- The hub sits on a stepper motor's shaft in a viscometer head. It carries the link that drives the rotor, and a ring jewel that guides the top of a free needle shaft.
- Datum: the lower end of the motor shaft, which points down.
- Shaft: 5 mm, with a flat 0.5 mm deep over its last 15 mm. The motor's plate is 14 mm above the datum.
- Link: brass, 2 mm thick, with a 7 mm hole, lying 5 to 7 mm below the datum.
- Jewel: 2.97 mm across, 1.5 mm high, hole 1.0 mm. It must surround the needle's 0.96 mm journal, which runs from 3.5 to 9.5 mm below the datum.
- The needle's end is 0.6 mm across, 3 mm below the datum, and can rise 1 mm. It enters blind, from below, at assembly.
- Parts on the needle rise to 8 mm below the datum.
- A jammed spindle brings the motor's full 70 N mm.
- Yearly need: 1,500.

Jewel and motor shaft must share one axis, so both bores open upwards and can be cut in one chucking. The hub is turned from brass C360, which cuts cleanly and takes the soldered link.

- **Shaft bore:** 5 mm and 12 mm deep. The shaft goes in 11 mm, and its end stays 2 mm above the needle even when that is lifted.
- **Set screw:** M3, 6 mm above the bore's floor, which puts it on the shaft's flat. With an outside diameter of 12 mm, a 4 mm screw ends flush.
- **Jewel seat:** a 3 mm bore down to a lip. The hole through the lip is 1.2 mm, so the jewel cannot fall through and the needle touches only the jewel.
- **Funnel:** 3 mm wide at the mouth. It catches the 0.6 mm needle end up to 1.2 mm off centre.
- **Neck:** 6.95 mm across and 2 mm long, which leaves a thin gap for solder in the link's hole. The shoulder above squares the link.

The part in OpenSCAD (millimetres):

```openscad
// Motor hub, the way up it is fitted. Z = 0 is its lower face; the datum, the motor shaft's lower end, is at Z = 7.

$fn = 96;

RUN = 0.05;
MOTOR_SHAFT = 5;
DISC_T = 2;
HUB_D = 12;
HUB_H = 18;
HUB_NECK = 7;
HUB_FLOOR = 6;
HUB_SCREW = 12;
// a funnel leads the needle into the ring jewel, which lies on the lip
HUB_MOUTH = 3;
HUB_THROAT = 1.2;
HUB_LIP = 1.2;
JEWEL_D = 3;

neck = HUB_NECK - RUN;
eps = 0.01;

// Revolves an outline of [diameter, z] points.
module turned(outline) {
    rotate_extrude()
        polygon([for (p = outline) [p[0] / 2, p[1]]]);
}

module hub() {
    difference() {
        turned([
            [0, HUB_MOUTH / 2], [HUB_MOUTH, 0],
            [neck - 0.6, 0], [neck, 0.3], [neck, DISC_T],
            [HUB_D, DISC_T], [HUB_D, HUB_H - 0.5],
            [HUB_D - 1, HUB_H], [0, HUB_H]
        ]);

        // throat
        translate([0, 0, -eps])
            cylinder(d = HUB_THROAT, h = HUB_H);

        // jewel seat
        translate([0, 0, HUB_LIP])
            cylinder(d = JEWEL_D, h = HUB_H);

        // motor shaft, with the drill's point
        turned([
            [0, HUB_FLOOR - 0.3 * MOTOR_SHAFT], [MOTOR_SHAFT, HUB_FLOOR],
            [MOTOR_SHAFT, HUB_H + eps], [0, HUB_H + eps]
        ]);

        // set screw
        translate([0, 0, HUB_SCREW])
            rotate([0, 90, 0])
                cylinder(d = 3, h = HUB_D);
    }
}

hub();
```
